A 200 W servo motor (1.3 kg) drives a robot's wrist by a long toothed belt. It hangs through a window in the forearm's side wall, and this part mounts it there and lets the fitter tension the belt.

Origin: the motor's axis at its nominal place on the wall; x points forward, 7 degrees off the line to the driven pulley.
- Window: x from -34.5 to 37.5, y ±31.5.
- M4 threads in the wall at (-39, -9), (-39, 9), (42, -25) and (42, 16).
- Motor: 60 mm square, pilot 50 mm and 3 high, four 5.5 mm holes on a 70 mm circle in a 7 mm flange, screwed on from the motor's side.
- Travel: 6 mm toward the pulley to lay the belt on, 3 mm away from it to tension.
- A cover leaves 27 mm above the wall; the belt's lower edge runs 14 mm above it.

The belt pulls with 65 N plus its tension, 18.5 mm above the wall. Yearly number: 300.

The plate slides on the wall and takes the motor with it. It is cut by laser from 5 mm mild steel, tapped and zinc plated.

The window, 72 x 63 mm, is larger than the motor, so a plain square just round the motor finds no proper seat on the wall. I take a 64 mm square and add an ear at each end, 103 mm overall; the ears bear on the wall and hold the slots. Each slot is 4.6 mm wide with 9 mm between its end centres, set 1.5 mm back from its thread, which gives 6 mm forward and 3 mm back. At either end of the travel 4.2 mm of steel stays outside the slot.

The motor's screws go into M5 threads in the plate. An M5 x 12 screw through the 7 mm flange fills the 5 mm and ends flush, clear of the belt. The 50.4 mm hole takes the motor's pilot. With washers and M4 heads the stack is 9.8 mm high and stays below the belt's lower edge at 14.

The model, in CadQuery:

```python
"""Bend motor plate."""

import cadquery as cq

# the motor
SIDE = 60
PILOT = 50
CIRCLE = 70
SCREW = 5

PLATE_SCREWS = [(-39, -9), (-39, 9), (42, -25), (42, 16)]  # from the motor's axis; the front ones stand clear of the belt
TENSION, SLACK = 3, 6  # a motor plate slides so far back to tension its belt, and so far forward to lift it over the pulleys' flanges
PLATE_T = 5


def oblong(x0, x1, y0, y1, radius):
    """A plate with rounded corners."""
    return (
        cq.Workplane("XY", origin=((x0 + x1) / 2, (y0 + y1) / 2, 0))
        .rect(x1 - x0, y1 - y0)
        .extrude(PLATE_T)
        .edges("|Z")
        .fillet(radius)
    )


# A motor plate is the motor's square and an ear at each end
(rear, low), (_, high), (front, y0), (_, y1) = PLATE_SCREWS
half, rim = SIDE / 2 + 2, 6.5

plate = (
    oblong(-half, half, -half, half, 4)
    .union(oblong(rear - SLACK - rim, 0, low - rim, high + rim, 4))
    .union(oblong(0, front + TENSION + rim, y0 - rim, y1 + rim, 4))
)

plate = (
    plate.faces(">Z")
    .workplane(origin=(0, 0, PLATE_T))
    .hole(PILOT + 0.4)
    .pushPoints([(x + (TENSION - SLACK) / 2, y) for x, y in PLATE_SCREWS])
    .slot2D(TENSION + SLACK + 4.6, 4.6)
    .cutThruAll()
    .polarArray(CIRCLE / 2, 45, 360, 4)
    .hole(SCREW)
)

result = plate
```
